The sealed deck on our pipe crawler has its last screws 152 mm ahead of its rear end. Gas pressure and the seal's squeeze try to lift that end, and a cleat on each side holds it down with up to 130 N.

Datum: the corner where the deck's upright side meets the hull's flat top, at the cleat's centre line.
- Deck side: M3 taps 19 and 30 mm up. The deck ends 7 mm behind the centre line.
- Hull top: M4 tap 10 mm out from the deck. The lid's edge is 9 mm ahead of the centre line and the hull's end 9 mm behind.
- The deck is dowelled to the lid, which has 0.2 mm of play to each side in the hull. The deck's distance from the M4 tap varies with it.

It sits outside in sewage and grit and is taken off at each service. We build 200 crawlers a year, so 400 cleats.

An angle between two faces at right angles is a strip with one bend. I laser-cut it from 2 mm stainless 304, which stands sewage without a coating that tools would scratch.

The width is 12 mm, which keeps it clear of the lid and within the deck's end. The upright is 36 mm high and the foot 16 mm long, so both M3 holes and the M4 slot have metal round them. The inside bend radius equals the thickness.

The foot works hardest beside the M4 head. The pull acts 5.5 mm from the head's edge: 130 × 5.5 / (12 × 2² / 6) = 89 MPa, under half of what 304 yields at. Round clearance holes of 3.4 and 4.5 mm would be too tight for the scatter between deck and hull. Across the foot a 4.5 mm hole gives 0.25 mm each way, but the lid's play takes 0.2 mm and the bend scatters by about 0.2 mm, so it could miss its tap by 0.15 mm. In height 3.4 mm holes give 0.2 mm, which the bend alone uses up. So the M4 screw has a slot 4.5 mm wide and 5.5 mm long, pointing away from the deck, which gives 0.75 mm each way, and the M3 holes are 3.8 mm, which gives 0.4 mm; the screws' heads still cover them. With the M4 head 0.2 mm further out by the lid's play, the foot sees 130 × 5.7 / (12 × 2² / 6) = 93 MPa, still under half of what 304 yields at.

The model, in FreeCAD:

```python
"""Deck cleat. Its upright lies against y = 0, its foot on z = 0."""

import math
import FreeCAD as App
import Part
from FreeCAD import Vector

CLEAR = {1.6: 1.8, 2: 2.4, 2.5: 2.9, 3: 3.4, 4: 4.5, 5: 5.5, 6: 6.6, 8: 9}
DECK_Z = 49
DECK_Y = 28
CLEAT_T = 2
CLEAT_HOLES = (68, 79)
CLEAT_FOOT_Y = 38
CLEAT_HOLE_D, CLEAT_SLOT_L = 3.8, 5.5  # they take up the lid's play and the bend's scatter


t = CLEAT_T
bend = 2 * t  # the bend's centre in y and z, and its outer radius
inner = bend - t * math.sqrt(0.5)
outer = bend - 2 * t * math.sqrt(0.5)
section = Part.Wire([
    Part.makePolygon([Vector(-6, bend, 0), Vector(-6, 16, 0), Vector(-6, 16, t), Vector(-6, bend, t)]),
    Part.Arc(Vector(-6, bend, t), Vector(-6, inner, inner), Vector(-6, t, bend)).toShape(),
    Part.makePolygon([Vector(-6, t, bend), Vector(-6, t, 36), Vector(-6, 0, 36), Vector(-6, 0, bend)]),
    Part.Arc(Vector(-6, 0, bend), Vector(-6, outer, outer), Vector(-6, bend, 0)).toShape(),
])
cleat = Part.Face(section).extrude(Vector(12, 0, 0))

for z in CLEAT_HOLES:
    cleat = cleat.cut(Part.makeCylinder(CLEAT_HOLE_D / 2, t + 2, Vector(0, -1, z - DECK_Z), Vector(0, 1, 0)))

# the foot's slot points away from the deck
r = CLEAR[4] / 2
y1 = CLEAT_FOOT_Y - DECK_Y - (CLEAT_SLOT_L / 2 - r)
y2 = CLEAT_FOOT_Y - DECK_Y + (CLEAT_SLOT_L / 2 - r)
slot = Part.Wire([
    Part.LineSegment(Vector(r, y1, 0), Vector(r, y2, 0)).toShape(),
    Part.Arc(Vector(r, y2, 0), Vector(0, y2 + r, 0), Vector(-r, y2, 0)).toShape(),
    Part.LineSegment(Vector(-r, y2, 0), Vector(-r, y1, 0)).toShape(),
    Part.Arc(Vector(-r, y1, 0), Vector(0, y1 - r, 0), Vector(r, y1, 0)).toShape(),
])
cleat = cleat.cut(Part.Face(slot).extrude(Vector(0, 0, t)))

result = cleat
Part.show(result)
```
